Design the lid of a quadcopter's electronics bay, which also carries the battery. Datum: frame centre, x forward, with z = 0 at the standoffs' tops; mm.

- M3 standoffs: (-68.3, ±8.1), (-28.6, ±15.2), (30.4, 0). Screw heads are countersunk, 6 across.
- Two upright side plates, inner faces 28 to 28.25 apart, carry lugs 4.6 long, 2.5 thick and 2 high at x 28.1, y ±15.3. Above z 0.3 the lugs' fronts lean back, by 0.6 at the top.
- Their hooks overhang from x 35.3 to a wall at x 38.3, with the underside at z 2.55. The lid enters nose first, tail up, and swings down over the lugs.
- The 230 g battery presses with 18.4 N. Two straps up to 16 wide hold it.
- A pad 80 x 23.4, centred at x -20.2, is glued on top. Screw heads beside it may stand 1 proud.
- Low cost; 600 a year.

The hooks leave 2.55 mm, so the plate is 2.5 mm thick. Under the hooks its edge stops at x 38.2, about 3 mm in, and they hold it down without screws.

The lug slots are 4.9 mm long, which gives 0.15 mm of play at each end for the swing. Their corners have drilled reliefs so that square lugs can enter.

Midway between the middle and front standoffs, the battery gives 18.4 N × 59 mm / 4 = 271 N mm. Even on that span's narrowest 19 mm left between windows and slots, that makes 14 MPa. Phenolic laminate bears it and is cheap to rout, with no tool to pay for.

Strap slots are 20 x 1.8 mm, in two pairs, with chamfered edges to spare the webbing. Countersinks are 6 mm across, so the heads stand 0.2 mm proud and more plate remains round each screw. Seven windows lighten the middle.

The part in FreeCAD (millimetres):

```python
"""Top plate."""

import math

import FreeCAD as App
import Part
from FreeCAD import Vector

TOP_T = 2.5
SIDE_T = 2.5
TOP_CHAMFER = 0.2
RELIEF_R = 0.9
WINDOW_R = 0.9
HOLE = 3.2
SUNK_D = 6
TOP_SINK_D = SUNK_D  # the top screws' rims stand proud, well below the pad; this leaves 1.5 of plate round each
QUADRANTS = [(1, -1), (-1, -1), (-1, 1), (1, 1)]
TAIL_POST, MID_POST, NOSE_POST = (-68.3, 8.1), (-28.6, 15.2), (30.4, 0)
POST_HOLES = [*[(x, j * y) for x, y in (TAIL_POST, MID_POST) for j in (-1, 1)], NOSE_POST]
CAGE_W = 28  # least gap between the side plates' inner faces
TAIL_EDGE = [(-78.6, 5.8, 3), (-73.8, 8.4, 2.5), (-71.1, 12.6, 3), (-66.9, 12.6, 4)]
NOSE_GRIP = 0.25  # the side plates' inner faces may lie this much further apart than CAGE_W
TOP_EDGE = [(-58.5, 15.3, 20), (-35, 17.4, 10), (-29.2, 20.9, 6), (-24, 18.7, 10), (11, 19, 60), (24, 20.7, 60), (35.2, 20.7, 5)]
TOP_STOP_X, TOP_STOP_Y, TOP_STOP_R = 38.2, 17.2, 2  # the edge that lies under the hooks
EAR_X, EAR_Y, EAR_R, NOTCH_X, NOTCH_Y = 41.3, 7, 2, 36.6, 4.5
LUG_X = 28.1
LUG_L = 4.6
LUG_PLAY = 0.15
STRAP_SLOTS, STRAP_L, STRAP_W = [(-4.4, 14.9), (-42.8, 13.2)], 20, 1.8  # straps to 18 wide; wider ones go round the plate
TIE_X, TIE_PITCH, TIE_HOLE = -67.8, (9.7, 7.8), 2.3
TOP_WINDOWS = [
    [(-57.5, 0, 3), (-54.5, 4.6, 8), (-40.3, 7.4, WINDOW_R), (-47.3, 0, WINDOW_R)],
    [(-40.8, 0, WINDOW_R), (-34.6, 6.2, WINDOW_R), (-25.8, 6.2, WINDOW_R), (-32, 0, WINDOW_R)],
    [(-26.3, 0, WINDOW_R), (-20.1, 6.2, WINDOW_R), (-15.4, 6.2, WINDOW_R)],
]
CROSS_X = 3.1  # four triangles round a diagonal cross
CROSS_END, CROSS_SIDE = (3.5, 12.8, 8.6), (2, 8.7, 6.5)  # distance of the apex, distance of the base, half the base
SLOT_PLAY = 0.05  # on each side, wherever one plate keys into another
CORNER_HOLE, CORNER_SET = 1.6, 0.2  # drilled reliefs in the corners of the tab slots, sized for the cutter


def mirrored(half):
    """The corners of a shape that is symmetric about the x axis, from those of one side."""
    return [*half, *[(x, -y, r) for x, y, r in reversed(half) if y]]


def rounded(corners):
    """A polygon with a radius of its own at each corner."""
    arcs = []
    for before, at, after in zip(corners[-1:] + corners[:-1], corners, corners[1:] + corners[:1]):
        corner, radius = Vector(at[0], at[1], 0), at[2]
        back = (Vector(before[0], before[1], 0) - corner).normalize()
        ahead = (Vector(after[0], after[1], 0) - corner).normalize()
        half = back.getAngle(ahead) / 2
        setback = radius / math.tan(half)
        middle = (back + ahead).normalize() * (radius / math.sin(half) - radius)
        arcs.append((corner + back * setback, corner + middle, corner + ahead * setback))
    edges = []
    for arc, following in zip(arcs, arcs[1:] + arcs[:1]):
        edges.append(Part.Arc(*arc).toShape())
        edges.append(Part.LineSegment(arc[2], following[0]).toShape())
    return Part.Face(Part.Wire(edges))


def corner_holes(x, y, length, width):
    """Where the four corner reliefs of a tab slot are drilled."""
    return [(x + i * ((length - CORNER_HOLE) / 2 + CORNER_SET), y + j * (width / 2 - CORNER_SET)) for i, j in QUADRANTS]


TIE_HOLES = [(TIE_X + i * TIE_PITCH[0] / 2, j * TIE_PITCH[1] / 2) for i, j in QUADRANTS]
LUG_SLOTS = [(LUG_X, j * (CAGE_W + NOSE_GRIP / 2 + SIDE_T) / 2, LUG_L + 2 * LUG_PLAY, SIDE_T + NOSE_GRIP + 2 * SLOT_PLAY) for j in (-1, 1)]


def top_outline():
    ear = CAGE_W / 2 - RELIEF_R
    nose = [(TOP_STOP_X, TOP_STOP_Y, TOP_STOP_R), (TOP_STOP_X, ear, RELIEF_R),
            (EAR_X, ear, EAR_R), (EAR_X, EAR_Y, EAR_R), (NOTCH_X, NOTCH_Y, EAR_R)]
    return rounded(mirrored([*TAIL_EDGE, *TOP_EDGE, *nose]))


def battery_window_corners():
    """The windows that the top plate and its pad share."""
    windows = [mirrored(half) for half in TOP_WINDOWS]
    for k in (-1, 1):
        apex, base, half = CROSS_END
        windows.append(mirrored([(CROSS_X + k * apex, 0, WINDOW_R), (CROSS_X + k * base, half, WINDOW_R)]))
        apex, base, half = CROSS_SIDE
        windows.append([(CROSS_X, k * apex, WINDOW_R), (CROSS_X + half, k * base, WINDOW_R), (CROSS_X - half, k * base, WINDOW_R)])
    return windows


def battery_windows():
    return [rounded(corners) for corners in battery_window_corners()]


def strap_slot(x, y):
    r = STRAP_W / 2
    left, right = x - STRAP_L / 2 + r, x + STRAP_L / 2 - r
    return Part.Face(Part.Wire([
        Part.LineSegment(Vector(left, y - r, 0), Vector(right, y - r, 0)).toShape(),
        Part.Arc(Vector(right, y - r, 0), Vector(right + r, y, 0), Vector(right, y + r, 0)).toShape(),
        Part.LineSegment(Vector(right, y + r, 0), Vector(left, y + r, 0)).toShape(),
        Part.Arc(Vector(left, y + r, 0), Vector(left - r, y, 0), Vector(left, y - r, 0)).toShape(),
    ]))


def strap_slots():
    return [strap_slot(x, j * y) for x, y in STRAP_SLOTS for j in (-1, 1)]


def tab_slots(slots):
    return [rounded([(x + i * length / 2, y + j * width / 2, RELIEF_R) for i, j in QUADRANTS])
            for x, y, length, width in slots]


up = Vector(0, 0, TOP_T)
plate = top_outline().extrude(up)
plate = plate.cut([slot.extrude(up) for slot in strap_slots()])
plate = plate.Solids[0]
rims = [e for e in plate.Edges if e.BoundBox.ZLength < TOP_T / 2]
plate = plate.makeChamfer(TOP_CHAMFER, rims)

for faces in (battery_windows(), tab_slots(LUG_SLOTS)):
    plate = plate.cut([face.extrude(up) for face in faces])

holes = [(at, CORNER_HOLE) for slot in LUG_SLOTS for at in corner_holes(*slot)]
holes += [(at, TIE_HOLE) for at in TIE_HOLES]
holes += [(at, HOLE) for at in POST_HOLES]
for (x, y), diameter in holes:
    plate = plate.cut(Part.makeCylinder(diameter / 2, TOP_T + 2, Vector(x, y, -1)))

sink = (TOP_SINK_D - HOLE) / 2  # 90 degree countersinks
for x, y in POST_HOLES:
    plate = plate.cut(Part.makeCone(HOLE / 2, TOP_SINK_D / 2, sink, Vector(x, y, TOP_T - sink)))

result = plate
Part.show(result)
```
